A rover's track is tensioned by pushing its idler axle rearward. One of these parts sits on the outside of the side plate at each end of the axle, guides it and takes the push. Datum: the axle's normal position, x rearward.

- Axle end: M8, moving from x = -2.5 to 7.5 mm through an 8.5 mm slot in the plate.
- The plate has two 4.5 mm holes at x = -19, 8.5 mm above and below the axle. Fixing is from the plate's other side.
- Adjustment is by a hand tool from the front, with a push of 200 N.
- The axle stands 21.4 mm out from the plate. Washers and nut, which clamp on this part, need 11.7 mm of that.
- In one position, a sheet flange lies ahead of x = -24 and 13.8 mm or more below the axle.
- Wet grit. 240 a year.

The washers and nut leave 21.4 - 11.7 = 9.7 mm for this part, so I make it 9.5 mm thick. It is milled from 6061 flat bar and anodised.

A slot 8.5 mm wide and 18.5 mm long, centred 2.5 mm behind the datum, matches the axle's travel. The 9.5 mm of metal above and below it carries the nut's clamping force.

An M4 adjusting screw enters from the front end and pushes on the axle. The first 9 mm of its hole is opened to 4.5 mm. The remaining 8.25 mm is threaded, two screw diameters, which is ample for 200 N. The hole leaves 2.5 mm of wall or more on either face.

Two M4 threads at x = -19 hold the block from behind the plate. The outline is 42 x 27.5 mm: it starts at x = -24 and stays just above the flange, so one shape fits all four places.

The part in FreeCAD (millimetres):

```python
"""Tension block. Origin: on the idler axle, midway through the block; x runs rearward."""

import FreeCAD as App
import Part
from FreeCAD import Vector

M3 = 3
M4 = 4
M5 = 5
CLEAR = {M3: 3.4, M4: 4.5, M5: 5.5}
BLOCK_FRONT, BLOCK_REAR, BLOCK_H, BLOCK_T = 24, 18, 27.5, 9.5  # tension block, from the idler axle
BLOCK_SCREWS = [(-19, -8.5), (-19, 8.5)]
BLOCK_SINK = 9
SLOT_W, TENSION_TRAVEL, SLOT_AT = 8.5, 10, 2.5  # the idler goes forward for the belt to slide on, and rearward to take it up

bottom = -BLOCK_T / 2
block = Part.makeBox(BLOCK_FRONT + BLOCK_REAR, BLOCK_H, BLOCK_T, Vector(-BLOCK_FRONT, -BLOCK_H / 2, bottom))
block = block.makeFillet(1, [e for e in block.Edges if abs(e.Length - BLOCK_T) < 1e-6])

x1, x2 = SLOT_AT - TENSION_TRAVEL / 2, SLOT_AT + TENSION_TRAVEL / 2
r = SLOT_W / 2
slot = Part.Wire([
    Part.LineSegment(Vector(x1, -r, bottom), Vector(x2, -r, bottom)).toShape(),
    Part.Arc(Vector(x2, -r, bottom), Vector(x2 + r, 0, bottom), Vector(x2, r, bottom)).toShape(),
    Part.LineSegment(Vector(x2, r, bottom), Vector(x1, r, bottom)).toShape(),
    Part.Arc(Vector(x1, r, bottom), Vector(x1 - r, 0, bottom), Vector(x1, -r, bottom)).toShape(),
])
block = block.cut(Part.Face(slot).extrude(Vector(0, 0, BLOCK_T)))

for x, y in BLOCK_SCREWS:
    block = block.cut(Part.makeCylinder(M4 / 2, BLOCK_T + 2, Vector(x, y, bottom - 1)))

# the adjusting screw
front = Vector(-BLOCK_FRONT, 0, 0)
block = block.cut(Part.makeCylinder(M4 / 2, BLOCK_FRONT, front, Vector(1, 0, 0)))
block = block.cut(Part.makeCylinder(CLEAR[M4] / 2, BLOCK_SINK, front, Vector(1, 0, 0)))

result = block.removeSplitter()
Part.show(result)
```
